Each arm of a small drone has a signal lamp that shines downward. Please design the clear piece that lets the light out and keeps grass and dust from the lamp.

Take z = 0 at the arm cover's outer face, with z pointing into the arm. The cover is 1.2 mm thick and has a plain round hole of 3.5 mm. The lamp's board lies at z 3.1 with the lamp facing the hole, and the lamp needs 0.8 mm under the board. Inside, there is 8 mm of free length along the arm, and across it 2.6 mm from the hole's middle to the nearer side wall. The piece goes in from inside before the board does, and must not be able to fall out. There are four in each aircraft and 100,000 aircraft a year. The only load is a knock from a twig or a fingertip.

At 400,000 a year this is a tiny moulding, in clear polycarbonate because it gets knocked. It is a stepped round plug, so it goes in at any angle.

The shank is 3.4 mm across, with 0.05 mm of play all round in the hole, and 1.2 mm long, so it ends flush with the cover's outer face. A 0.3 mm chamfer there leads it into the hole. The head inside is 4.6 mm across and 1 mm thick. It is wider than the hole and can't fall out. A knock from outside pushes it inward, though, and there only the adhesive keeps it off the lamp, so a thin ring of it goes all round under the head. That ring is 7.0 mm² between the hole and the head's edge; at a modest 3 N/mm² it holds 21 N, twice a firm push of 10 N. It also keeps the lens from rattling. The head ends at z 2.2 and leaves 0.9 mm for the lamp. Both ends are flat: the lens only has to pass light, not to focus it. The step is the natural parting line.

The model, in build123d:

```python
"""Lamp lens."""

import math
from build123d import *

WALL = 1.0
COVER = 1.2
LAMP_D = 3.4


def outline(corners, inset=0):
    """A sketch from corners (x, y, radius), moved inward by inset."""
    points = [Vector(x, y) for x, y, _ in corners]
    if sum(a.cross(b).Z for a, b in zip(points, points[1:] + points[:1])) < 0:
        return outline(corners[::-1], inset)
    arcs = []
    for k, (point, (_, _, r)) in enumerate(zip(points, corners)):
        come, go = (point - points[k - 1]).normalized(), (points[(k + 1) % len(points)] - point).normalized()
        turn = math.atan2(come.cross(go).Z, come.dot(go))
        inward = Vector(0, 0, 1).cross(come + go).normalized()
        point += inward * (inset / math.cos(turn / 2))
        r = r and max(r - math.copysign(1, turn) * inset, 0.25)
        run = r * abs(math.tan(turn / 2))
        arcs.append((point - come * run, point + inward * math.copysign(r / math.cos(turn / 2) - r, turn), point + go * run))
    edges = []
    for arc, following in zip(arcs, arcs[1:] + arcs[:1]):
        if (arc[0] - arc[2]).length > 1e-6:
            edges.append(Edge.make_three_point_arc(*arc))
        edges.append(Edge.make_line(arc[2], following[0]))
    return Face(Wire(edges))


def turned(profile, mode=Mode.ADD):
    """Revolves the profile (radius, z) about z."""
    revolve(Plane.XZ * outline([(r, z, 0) for r, z in profile]), Axis.Z, mode=mode)


with BuildPart() as lens:
    turned([(0, 0), (LAMP_D / 2 - 0.3, 0), (LAMP_D / 2, 0.3), (LAMP_D / 2, COVER), (2.3, COVER), (2.3, COVER + WALL), (0, COVER + WALL)])

result = lens.part
```
